Please design the body of a tandem trolley pulley, which hangs a rider under a rope or cable. We need 20,000 a year.

Take the line through the two axle centres as datum, with x along the rope.
- Axles: 9.98 mm pins at x = ±31.5, each with a 17 mm flange behind (0.4 mm radius under it) and a 16 mm washer in front. They clamp the body on bearing rings 20 mm long.
- Sheaves: 35 mm diameter, 16 mm wide, put in from the ends.
- Rope: up to 13 mm, lying 12.75 to 25.75 mm below datum. It must enter from below anywhere along its length, and be trapped once a carabiner is clipped.
- Main attachment: at x = 0 under the rope, for three carabiners of 12 mm stock.
- Backup attachment: between the sheaves above the rope, for a 12 mm pin.

Working load is 10 kN and breaking load 24 kN, at the main attachment. It lives outdoors. Limits: 120 mm long, 90 mm high, 110 g.

The rope must enter from below and the rings set a 20 mm gap, so the body is one 4 mm plate folded to an upturned U. A steel one of this shape would weigh more than twice the limit, so it is 7075-T6.

It is folded soft at 6.5 mm inside radius, 1.6 thicknesses, then heat-treated. Outline and holes are cut last, so that neither fold nor quench moves the axle holes. Anodising follows.

A bridge 17 mm wide at its crown passes 3 mm above the top of each sheave, and its bends clear the rims by about 1 mm. Below the sheaves the cheeks step in to a 14 mm slot, which passes 13 mm rope and gives carabiners only 22 mm to go round.

The eye is 40 x 19 mm and starts 0.65 mm under the rope. I estimate 480 to 500 MPa at its corners at 10 kN. That is just under the typical yield of 503 MPa, but over the 470 MPa or so that 4 mm plate is guaranteed. The corners may therefore yield at working load, so it needs a pull test. The backup slot is 17.5 x 25 mm. Windows round the axles start 9.3 mm out, clear of flange and washer.

The model, in build123d:

```python
"""Body."""

from math import acos, atan2, cos, degrees, radians, sin
from build123d import *

PLATE = 4
WIDTH = 28
TIP_GAP = 14  # passes 13 mm rope with 1 mm for the fold's scatter
BEND_R = 6.5
CROWN_Z = 24.5
STEP_TOP_Z, STEP_BOTTOM_Z = -20, -34.5
AXLE_X = 31.5
AXLES = [(-AXLE_X, 0), (AXLE_X, 0)]
LOBE_R, FLANK_R, TIP_R, TIP_Z = 22, 110, 18, -53.4
TIP_STOCK = 1.5  # the folded strip is so much longer, until the outline is cut
SHOULDER_ANGLE = 46
BRIDGE_W, BRIDGE_HOLE_D = 17, 4.5
NOTCH_X, NOTCH_Z, NOTCH_R, NOTCH_SIDE_R = 15.5, 15.5, 3.5, 14
HUMP_Z, HUMP_R = 20.5, 22
DENT_DEPTH, DENT_RAMP, DENT_ANGLE = 0.7, 9, 22  # the hump leans in with the fold, and its dent is cut shallow, not pressed
BACKUP_W, BACKUP_L, BACKUP_Z = 17.5, 25, 1.5  # passes the 12 mm pin of EN 12278
EYE_TOP_Z, EYE_BOTTOM_Z, EYE_CORNER_X, EYE_CORNER_Z = -26.4, -46.8, 25, -29.5  # takes three 12 mm carabiners
EYE_SIDE_R, EYE_CORNER_R, EYE_BOTTOM_R, EYE_CHAMFER = 120, 4, 10, 0.5
WINDOW_INNER, WINDOW_OUTER, WINDOW_SPREAD = 9.3, 17.5, 14.5
WINDOW_R, WINDOW_SIDE_R = 2.8, 12
BEARING_BORE = 10
FLANGE_R = 0.4


def polar(radius, angle):
    return Vector(radius * cos(radians(angle)), radius * sin(radians(angle)))


def heart():
    """The outline of a cheek: tip, flank and lobe are tangent arcs, and a bridge stands over each axle."""
    tip, axle = Vector(0, TIP_Z + TIP_R), Vector(AXLE_X, 0)
    span, to_tip, to_axle = (axle - tip).length, FLANK_R - TIP_R, FLANK_R - LOBE_R
    swing = degrees(acos((span**2 + to_tip**2 - to_axle**2) / (2 * span * to_tip)))
    flank = tip + (axle - tip).rotate(Axis.Z, swing) * (to_tip / span)
    flank_start, flank_end = (flank + (centre - flank).normalized() * FLANK_R for centre in (tip, axle))
    outer, inner = ((AXLE_X + side * BRIDGE_W / 2, CROWN_Z) for side in (1, -1))
    with BuildSketch() as sketch:
        with BuildLine():
            RadiusArc((0, TIP_Z), flank_start, -TIP_R)
            RadiusArc(flank_start, flank_end, -FLANK_R)
            lobe = RadiusArc(flank_end, axle + polar(LOBE_R, SHOULDER_ANGLE), -LOBE_R)
            TangentArc(lobe @ 1, outer, tangent=lobe % 1)
            Polyline(outer, (AXLE_X, CROWN_Z + PLATE), inner)
            RadiusArc(inner, (NOTCH_X, NOTCH_Z), NOTCH_SIDE_R)
            Line((NOTCH_X, NOTCH_Z), (0, HUMP_Z))
            mirror(about=Plane.YZ)
        make_face()
        fillet([sketch.vertices().sort_by_distance((x, NOTCH_Z))[0] for x in (-NOTCH_X, NOTCH_X)], NOTCH_R)
        fillet(sketch.vertices().sort_by_distance((0, HUMP_Z))[0], HUMP_R)
    return sketch.face()


def eye():
    """The carabiner hole: a rounded triangle."""
    left, right, bottom = (-EYE_CORNER_X, EYE_CORNER_Z), (EYE_CORNER_X, EYE_CORNER_Z), (0, EYE_BOTTOM_Z)
    with BuildSketch() as sketch:
        with BuildLine():
            ThreePointArc(left, (0, EYE_TOP_Z), right)
            RadiusArc(right, bottom, EYE_SIDE_R)
            RadiusArc(bottom, left, EYE_SIDE_R)
        make_face()
        fillet(sketch.vertices().group_by(Axis.Y)[-1], EYE_CORNER_R)
        fillet(sketch.vertices().sort_by(Axis.Y)[0], EYE_BOTTOM_R)
    return sketch.face()


def window():
    """One window, along +x from its axle."""
    base = WINDOW_INNER + WINDOW_R
    left, right, point = polar(base, WINDOW_SPREAD), polar(base, -WINDOW_SPREAD), (WINDOW_OUTER - WINDOW_R, 0)
    with BuildSketch() as sketch:
        with BuildLine():
            RadiusArc(left, right, base)
            RadiusArc(right, point, -WINDOW_SIDE_R)
            RadiusArc(point, left, -WINDOW_SIDE_R)
        make_face()
        offset(amount=WINDOW_R)
    return sketch.face()


def cheek():
    """A cheek with its openings, seen from the front."""
    with BuildSketch() as sketch:
        add(heart())
        add(eye(), mode=Mode.SUBTRACT)
        with Locations((0, BACKUP_Z)):
            SlotOverall(BACKUP_L, BACKUP_W, rotation=90, mode=Mode.SUBTRACT)
        with Locations(*AXLES), PolarLocations(0, 4, start_angle=45):
            add(window(), mode=Mode.SUBTRACT)
    return sketch.face()


def section():
    """The middle of the plate seen along the line: tip, joggle, cheek and fold, then down the other side."""
    side, tip = (WIDTH - PLATE) / 2, (TIP_GAP + PLATE) / 2
    leg = [(tip, TIP_Z - TIP_STOCK), (tip, STEP_BOTTOM_Z), (side, STEP_TOP_Z), (side, CROWN_Z - PLATE / 2)]
    with BuildLine() as line:
        FilletPolyline(*leg, *[(-y, z) for y, z in reversed(leg)], radius=BEND_R + PLATE / 2)
    return line.wire()


def dent():
    """The dent's outline: its creases run from the sides of the backup hole through the notches."""
    crease = polar(1, 90 - DENT_ANGLE)
    foot = Vector(NOTCH_X, NOTCH_Z) - crease * ((NOTCH_X - BACKUP_W / 2) / crease.X)
    with BuildSketch() as sketch:
        with BuildLine():
            Polyline((0, foot.Y), foot, end := foot + crease * 2 * CROWN_Z, (0, end.Y))
            mirror(about=Plane.YZ)
        make_face()
    return sketch.face()


with BuildPart() as body:
    with BuildSketch(Plane.YZ):
        trace(section(), PLATE)
    extrude(amount=2 * AXLE_X, both=True)
    extrude(Plane.XZ * cheek(), WIDTH, both=True, mode=Mode.INTERSECT)
    passage = extrude(Plane.XZ * eye(), WIDTH, both=True, mode=Mode.PRIVATE)
    outside = body.edges().filter_by(lambda edge: abs(edge.center().Y) > TIP_GAP / 2 + PLATE - 0.1)
    chamfer(outside.filter_by(lambda edge: passage.is_inside(edge @ 0.5, 0.01)), EYE_CHAMFER)
    for side in (Plane.XZ, Plane.XZ.rotated((0, 0, 180))):
        extrude(side.offset(WIDTH / 2) * dent(), -DENT_DEPTH, taper=degrees(atan2(DENT_RAMP, DENT_DEPTH)), mode=Mode.SUBTRACT)
    with Locations(Plane.XY.offset(CROWN_Z)), Locations(*AXLES):
        Hole(BRIDGE_HOLE_D / 2, PLATE)
    with Locations(Plane((0, WIDTH / 2, 0), (1, 0, 0), (0, 1, 0))), Locations(*AXLES):
        CounterSinkHole(BEARING_BORE / 2, BEARING_BORE / 2 + FLANGE_R, counter_sink_angle=90)

result = body.part
```
